Under the left front wing of a toy car goes a tray that closes the nose from below and forms the front splitter. It also closes the front of the wheel's space. Datum: (x left of the centre line, f ahead of the front axle), h above the floor; mm.

1. The wing offers two 5 mm screw bosses, facing down: (29, 59.8), meant to end at h 27, and (59.2, 26.6) at h 46.4. The wing's lower edge is at h 11.4 ahead of f 51.4, and at h 25.4 from f 48 back to f 29.6. Ahead of f 48 the wing has an open mouth from the centre line to x 53. The roof of this mouth cuts the inner boss aslant, from h 28.1 on its inner side to h 27.4 on its outer side.
2. Tray and wing swing out 18 degrees about (42, -34).
3. The wheel is 48 across, x 53 to 73, centre h 26. It swings 8 degrees the other way, about (33, -9).
4. A robot's head lies on the centre line: half width 15.4 from f 34 to 50, narrowing to 2.4 at f 58.6.
5. The cabin's nose slopes down at the centre, from h 30 at f 68 to h 16.4 at its tip, f 78.4.
6. A matching tray meets it at the centre line.
7. Keep 7 mm above the floor.
8. 150,000 a year.

The floor of the tray is an ABS skin of 1.6 mm at h 9; its top lies 0.8 mm under the wing's edge. A rib under it hangs 1.4 mm lower, which still leaves 7.6 mm to the ground. The splitter runs to f 84.6, past the wing, as on a racing car.

From this floor the tray rises in steps. One step, the wall of the air intake, goes up to h 28; a taller one goes to h 46.4 round the front of the wheel and reaches the outer boss. Their walls lean by 6 and 10 degrees, so that these deep shapes leave the mould freely. The inner boss has a post of its own under it, with a 5 mm well from below for the screw. The top of this post slants with the boss's face, from h 28.1 to h 27.4 across it, and so bears on all of it. A post that ended flat at h 27 would stop 0.4 to 1.1 mm short, and the screw would pull the tray up and askew. The slope is 1 in 7, too gentle for ABS to slide on ABS once the screw is tight.

The inner edge follows the head at x 16 and comes to within 0.6 mm of the centre line ahead of it. A notch clears the cabin's nose. A brake duct, a fence and two small dive planes are for looks.

CAD program (CadQuery, mm):

```python
"""Left undertray.

x is the brief's x. The car's nose points along +z and its roof along +y: z = f + 214, y = h - 106.
"""

import math
import cadquery as cq

WALL = 1.6
DRAFT = 1.0
SHUT_OFF = 4  # degrees of lean where the halves of a mould meet along the pull
ROOT_R = 0.7  # in the inside corners of the mouldings, where walls, ribs and bosses meet
LIFT = (-47, 59)
FLOOR = LIFT[0] - LIFT[1]  # y of the plane that is the floor once the car is shut
CLEAR = 2.6
WELL = 5.0
RIM_HEIGHT = 9
TRAY_SCREWS = [((29, 273.8), 27), ((59.2, 240.6), 46.4)]  # place, and height of the seat; the inner post rises past it to the mouth's roof
MOUTH_ROOF = [(20, 29), (46, 25.4)]  # (x, height) of two points on the slanting roof of the wing's mouth, where the inner boss ends
TRAY = [(0.6, 283), (0.6, 298.6, 1.2), (8, 298.2, 30), (40.4, 289, 120), (58.6, 280.4, 12), (62.4, 269, 60), (68.8, 248.4), (64, 247.8), (64, 236, 0.5), (59.4, 236.6, 2), (55.2, 239.8, 2), (53.6, 244.6),
        (46.4, 246.2), (44, 248), (40.4, 248), (31.6, 241.2), (23, 241, 2), (16.2, 254.6, 6), (15.8, 263), (10.8, 271.6), (6.6, 279), (6.2, 283)]
TRAY_STEP = [(-10, 290), (18.8, 284.6, 2.8), (27.2, 269, 3), (37.6, 264.2, 3), (41.4, 251), (41.4, 225), (-10, 225)]
TRAY_WELL = (41, 76, 215, 253)
TRAY_RIB = [(1.6, 293), (12.4, 290.6), (28.6, 285.4), (43.4, 279.4, 40), (56, 271.6, 12), (64, 252.8)]
TRAY_DECK, DUCT, TRAY_MARKS = 28, [(34, 10), (54, 10), (52, 21.4, 3), (35, 24, 3)], [(32, 288), (53.6, 278.2)]
DUCT_ROOF = 20  # height of the hollow behind the brake duct
FENCE, FENCE_TOP = [(60.9, 261.4), (64.2, 252.4)], 25
CANARDS, CANARD_PLAN = [[(12.8, 262), (14, 256, 14), (18.2, 250.4)], [(18, 262), (19.2, 256, 14), (23.8, 249.8)]], [(61.2, 261), (70, 261), (70, 250), (65, 250)]  # (height, z), and (x, z)


def point(axis, p, q, h):
    """The place h along an axis, and (p, q) on the two others in the order x, y, z."""
    return cq.Vector(*{"x": (h, p, q), "y": (p, h, q), "z": (p, q, h)}[axis])


def turns(corners, inset=0):
    """For each corner of an outline that is drawn in by inset: its tip, the ways in and out, and the angle between them."""
    flat = [cq.Vector(c[0], c[1], 0) for c in corners]
    hand = math.copysign(1, sum(a.cross(b).z for a, b in zip(flat, flat[1:] + flat[:1])))
    for before, here, after in zip(flat[-1:] + flat, flat, flat[1:] + flat[:1]):
        come, go = (here - before).normalized(), (after - here).normalized()
        tip = here + cq.Vector(0, 0, hand).cross(come + go) * (inset / (1 + come.dot(go)))
        yield tip, come, go, math.atan2(come.cross(go).z, come.dot(go)) * hand


def outline(corners, axis, h, inset=0):
    """The stops of an outline through corners (p, q) or (p, q, radius), drawn in by inset: one point for a sharp corner, three for an arc."""
    stops = []
    for corner, (tip, come, go, turn) in zip(corners, turns(corners, inset)):
        radius = corner[2] - math.copysign(1, turn) * inset if corner[2:] and corner[2] else 0
        places = [tip]
        if radius > 0.05:
            leg, bulge = radius * math.tan(abs(turn) / 2), radius / math.cos(turn / 2) - radius
            places = [tip - come * leg, tip + (go - come).normalized() * bulge, tip + go * leg]
        stops.append([point(axis, v.x, v.y, h) for v in places])
    return stops


def flat_face(stops):
    """The face within an outline."""
    edges = []
    for here, after in zip(stops, stops[1:] + stops[:1]):
        if len(here) == 3:
            edges.append(cq.Edge.makeThreePointArc(*here))
        edges.append(cq.Edge.makeLine(here[-1], after[0]))
    return cq.Face.makeFromWires(cq.Wire.assembleEdges(edges))


def cone_face(near, far):
    """The leaning side between two arcs about the same axis."""
    centre, far_centre = (cq.Edge.makeThreePointArc(*arc).arcCenter() for arc in (near, far))
    start, end = near[0] - centre, near[2] - centre
    profile = cq.Wire.makePolygon([centre, near[0], far[0], far_centre], close=True)
    wedge = cq.Solid.revolve(profile, [], math.degrees(start.getAngle(end)), centre, centre + start.cross(end).normalized())
    return next(f for f in wedge.Faces() if f.geomType() == "CONE")


def prism(corners, axis, a, b, draft=DRAFT, inset=0):
    """An outline extruded along an axis from a to b. It has its size at a, and narrows by the draft."""
    near = outline(corners, axis, a, inset)
    if not draft:
        return cq.Workplane(obj=cq.Solid.extrudeLinear(flat_face(near), point(axis, 0, 0, b - a)))
    far = outline(corners, axis, b, inset + abs(b - a) * math.tan(math.radians(draft)))
    faces = [flat_face(near), flat_face(far)]
    for n0, n1, f0, f1 in zip(near, near[1:] + near[:1], far, far[1:] + far[:1]):
        if len(n0) == 3:
            faces.append(cone_face(n0, f0))
        faces.append(cq.Face.makeFromWires(cq.Wire.makePolygon([n0[-1], n1[0], f1[0], f0[-1]], close=True)))
    return cq.Workplane(obj=cq.Solid.makeSolid(cq.Shell.makeShell(faces)))


def block(x0, x1, z0, z1, a, b, draft=DRAFT, r=0, inset=0):
    return prism([(x0, z0, r), (x1, z0, r), (x1, z1, r), (x0, z1, r)], "y", a, b, draft, inset)


def post(at, d, a, b, draft=DRAFT / 2):
    """A round boss, pin or hole that rises from a to b, d across at a."""
    foot, up, high = cq.Vector(at[0], a, at[1]), cq.Vector(0, 1, 0), b - a
    if draft:
        return cq.Workplane(obj=cq.Solid.makeCone(d / 2, d / 2 - high * math.tan(math.radians(draft)), high, foot, up))
    return cq.Workplane(obj=cq.Solid.makeCylinder(d / 2, high, foot, up))


def rooted(solid, h):
    """A rib or boss that rises from a floor at y = h, with a radius at its root."""
    floor = cq.Workplane("XZ", origin=(0, h, 0)).rect(800, 800).extrude(30)
    root = cq.selectors.BoxSelector((-390, h - 0.05, -390), (390, h + 0.05, 390), boundingbox=True)
    return floor.union(solid).edges(root).fillet(ROOT_R).cut(floor)


def band(line, width):
    """The outline of a strip along a line of corners."""
    flat, sides = [cq.Vector(c[0], c[1], 0) for c in line], ([], [])
    ways = [(b - a).normalized() for a, b in zip(flat, flat[1:])]
    for corner, here, come, go in zip(line, flat, ways[:1] + ways, ways + ways[-1:]):
        out = cq.Vector(0, 0, width / 2).cross(come + go) * (1 / (1 + come.dot(go)))
        turn = math.copysign(width / 2, come.cross(go).z)
        for side, hand in zip(sides, (1, -1)):
            side.append((here.x + hand * out.x, here.y + hand * out.y, corner[2] - hand * turn if corner[2:] else 0))
    return sides[0] + sides[1][::-1]


def upright(profile):
    """A side view (height, z) of the shut car, as (y, z)."""
    return [(FLOOR + c[0], *c[1:]) for c in profile]


def tray_body(wall=0):
    """Splitter, intake wall and wheel well as one solid, or with wall the level under its top."""
    base, deck, tab = FLOOR + RIM_HEIGHT, FLOOR + TRAY_DECK - wall, FLOOR + TRAY_SCREWS[1][1] - wall
    steps = [prism(TRAY_STEP, "y", base, deck, 6, wall - WALL),
             *(block(TRAY_WELL[0] - more, *TRAY_WELL[1:], base, top, 10, 0, wall - WALL) for more, top in ((0, tab), (11, deck)))]
    raised = [step.faces(">Y").edges().fillet(ROOT_R) if wall else rooted(step, base + WALL) for step in steps]
    slab = block(-20, 90, 205, 310, base - 5, base + WALL - wall, 0)
    return slab.union(slab.newObject([step.val() for step in raised]))


def tray_notches():
    """Room for the tip of the nose, and for the flank of the wing."""
    return [prism([(x, FLOOR + h) for x, h in ((-9, 17.4), (3.9, 17.4), (6.4, 29), (-9, 29))], "z", 276, 294, 0),
            block(63.9, 80, 230, 252, FLOOR + 24.8, FLOOR + 70, -SHUT_OFF)]


def make_left_undertray():
    base = FLOOR + RIM_HEIGHT
    (sunk_screw, seat), (_, tab) = TRAY_SCREWS
    (x0, high), (x1, low) = MOUTH_ROOF
    under_roof = prism([(x0, base), (x1, base), (x1, FLOOR + low), (x0, FLOOR + high)], "z", 260, 290, 0)
    screw_post = post(sunk_screw, WELL + 3, base + 1, FLOOR + high, DRAFT).intersect(under_roof)  # its top slants like the boss that it meets
    duct = prism([(x, FLOOR + h, *r) for x, h, *r in DUCT], "z", 257, 272, 0).intersect(block(30, 60, 257, 272, base, 0))
    fence = prism(band(FENCE, 1.6), "y", base + 1, FLOOR + FENCE_TOP, 0.5)

    tray = tray_body()
    for solid in (screw_post, duct, fence):  # screw well, brake duct and side fence
        tray = tray.union(rooted(solid, base + WALL))
    for line in CANARDS:
        tray = tray.union(prism(CANARD_PLAN, "y", base, 0, 0).intersect(prism(band(upright(line), 1.3), "x", 58, 70, 0.6)))

    tray = tray.cut(tray_body(WALL)).cut(duct_hollow())
    tray = tray.intersect(prism(TRAY, "y", base - 5, FLOOR + tab + 1, 0.6, -0.05))
    for room in (*tray_notches(), *(post(at, 3, base, base + 0.25, 0) for at in TRAY_MARKS)):
        tray = tray.cut(room)

    tray = tray.union(prism(band(TRAY_RIB, 1.2), "y", base, base - 1.4))
    for line in ([(29.4, 285), (28.8, 281.6)], [(57.4, 268), (53, 266)]):
        tray = tray.union(prism(band(line, 1), "y", base, base - 1))

    tray = tray.cut(post(sunk_screw, WELL, base - 2, FLOOR + seat - WALL)).cut(duct_core())
    for at, h in TRAY_SCREWS:
        tray = tray.cut(post(at, CLEAR, FLOOR + h - WALL - 0.1, FLOOR + h + 2, 0))
    return tray


def duct_hollow():
    return block(33, 51, 258.7, 266, FLOOR + RIM_HEIGHT - 1, FLOOR + DUCT_ROOF, 2, 1.2).faces(">Y").edges().fillet(ROOT_R)


def duct_core(out=274):
    corners = [(36.4, FLOOR + RIM_HEIGHT + WALL), (52.2, FLOOR + RIM_HEIGHT + WALL), (50.6, FLOOR + 20.2, 1.5), (37.2, FLOOR + 22.2, 1.5)]
    return prism(corners, "z", 267.6, out, 0).faces("<Z").edges().fillet(ROOT_R)


result = make_left_undertray()
```
